Under a clinic treadmill, this part ties two long base beams together and carries the two rails that hold the walking deck; sixty are needed a year. Measured from the machine's centre line and the floor, the mild steel beams are 120 mm wide and centred 620 mm to each side, the mild steel rails are 60 mm wide and centred 480 mm to each side, and all four have flat undersides 95 mm up and must run through uncut. The beams stand on castors, so the part hangs from them while one rail may press on it with 2,000 N (a 140 kg patient plus the treadmill's share); it works indoors, must stay at least 25 mm clear of the floor, and may not stand out past the beams' outer faces, where other units are bolted on.

Beams and rails share one underside level, so a straight member with a flat top can cross beneath all four and be welded to each. I use S235 rectangular tube, 100 x 60 x 3 mm, laid flat: it welds readily to the mild steel above, and a closed section also resists twisting of the frame.

The 60 mm height leaves 35 mm to the floor. The length of 1,360 mm ends flush with the beams' outer faces, so each beam has its full 120 mm width to weld to.

The worst load sits on one rail, 140 mm from a beam's centre: 2,000 N x 0.14 x 1.10 / 1.24 = 248 N m. With a section modulus of about 18,200 mm³ that is 14 MPa, far below the steel's 235 MPa yield.

Two square saw cuts make the piece. It has no holes, so either end can go to either side. It is powder coated with the frame after welding.

CAD program (FreeCAD, mm):

```python
"""Cross member."""

import FreeCAD as App
import Part
from FreeCAD import Vector

FRAME_X = 620
BEAM_W = 120
BASE_LOW = 95
CROSS_W = 100
CROSS_H = 60


def rounded_bar(start, end, width, height, radius, centre):
    """A bar along x, with its four long edges rounded."""
    y, z = centre
    bar = Part.makeBox(end - start, width, height, Vector(start, y - width / 2, z - height / 2))
    long_edges = [e for e in bar.Edges if e.BoundBox.XLength > (end - start) / 2]
    return bar.makeFillet(radius, long_edges)


def box_tube(start, end, width, height, wall, centre=(0, 0)):
    outer = rounded_bar(start, end, width, height, 2 * wall, centre)
    inner = rounded_bar(start, end, width - 2 * wall, height - 2 * wall, wall, centre)
    return outer.cut(inner)


HALF = BEAM_W / 2
FRAME_OUT = FRAME_X + HALF


def make_cross_member():
    return box_tube(-FRAME_OUT, FRAME_OUT, CROSS_W, CROSS_H, 3, (0, BASE_LOW - CROSS_H / 2))


result = make_cross_member()
Part.show(result)
```
